600 a year: the metal core of a drive wheel for an indoor truck. A polyurethane tread, 15 mm thick and 44 wide, is cast onto it and finishes at 180 mm diameter.

It bolts to a reducer's output flange. Depths are from that flange's face.
- Flange: 58 mm across, with a 30 mm spigot 16.5 long. Six M6 threads on a 45 mm circle, and two 5 mm pin holes on the same circle, midway between threads.
- Outboard: nothing, screw heads included, may stand out more than 20 mm.
- Inboard: the reducer's nose is 60 mm across. Screw heads within 84 mm diameter begin 27 mm in, and a flat bracket 33 mm in.

Each wheel carries 1.2 kN and drives with up to 66 N·m. Keep the tread's middle close to the reducer's bearings, which lie inboard.

A flat wheel outside the flange would stand far beyond the 20 mm limit and load the bearings on a long arm. So the core is dished over the reducer: 48 mm wide, with its middle 6.5 mm inboard of the flange face.

The hollow is 126 mm across and 30.5 deep. It clears the screw heads, and the rim ends 2.4 mm from the bracket. That leaves a 12 mm rim under the 150 mm seat for the tread.

The web is 11 mm thick at the hub. A recess outside, 62 across and 6.5 deep, sinks the 6 mm heads of the M6 screws, so the outermost face is 17.5 mm out.

The 30 mm bore centres the wheel. At 66 N·m the 45 mm circle sees 2.9 kN; two 5 mm slotted spring pins, with about 12 mm² of steel each, would carry it alone at about 120 MPa in shear, so the screws needn't.

The shape is all round, so it is turned from continuous-cast iron bar, which cuts easily and needs no pattern. The hub's holes are drilled and reamed on the mill.

CAD program (CadQuery, mm):

```python
"""Wheel core."""

import cadquery as cq

CLEAR = {3: 3.4, 4: 4.5, 5: 5.5, 6: 6.6, 8: 9, 10: 11, 12: 13.5}  # ISO 273 medium
LEAD_IN = 0.5  # chamfer on seats, spigots and shaft ends
WHEEL_W = 48
CORE_D = 150
HUB_RECESS_D = 62
HUB_RECESS = 6.5
HUB_BOSS = 30
HUB_BOLTS = 45
HUB_PIN = 5
WEB_T, DISH_D = 11, 126
WEB_IN = WHEEL_W / 2 - HUB_RECESS - WEB_T  # the web's inner face, from the wheel's middle

CORE_EDGE = 2
CORE_RIM = [(CORE_D / 2 - CORE_EDGE, WHEEL_W / 2), (CORE_D / 2, WHEEL_W / 2 - CORE_EDGE), (CORE_D / 2, CORE_EDGE - WHEEL_W / 2), (CORE_D / 2 - CORE_EDGE, -WHEEL_W / 2)]
CORE_DISH = [(DISH_D / 2 + 1, -WHEEL_W / 2), (DISH_D / 2, 1 - WHEEL_W / 2), (DISH_D / 2, WEB_IN - 4), (DISH_D / 2 - 4, WEB_IN), (HUB_BOSS / 2 + LEAD_IN, WEB_IN),
             (HUB_BOSS / 2, WEB_IN + LEAD_IN), (HUB_BOSS / 2, WEB_IN + WEB_T)]
CORE_FACE = [(HUB_RECESS_D / 2, WEB_IN + WEB_T), (HUB_RECESS_D / 2, WHEEL_W / 2)]


def make_wheel_core():
    """Dished over the reducer's nose; +z is the outer face."""
    return (
        cq.Workplane("XZ")
        .polyline(CORE_RIM + CORE_DISH + CORE_FACE)
        .close()
        .revolve(360, (0, 0, 0), (0, 1, 0))
        .copyWorkplane(cq.Workplane("XY", origin=(0, 0, WEB_IN + WEB_T)))
        .polarArray(HUB_BOLTS / 2, 0, 360, 6)
        .hole(CLEAR[6], WEB_T)
        .copyWorkplane(cq.Workplane("XY", origin=(0, 0, WEB_IN + WEB_T)))
        .polarArray(HUB_BOLTS / 2, 90, 360, 2)
        .hole(HUB_PIN, WEB_T)
    )


result = make_wheel_core()
```
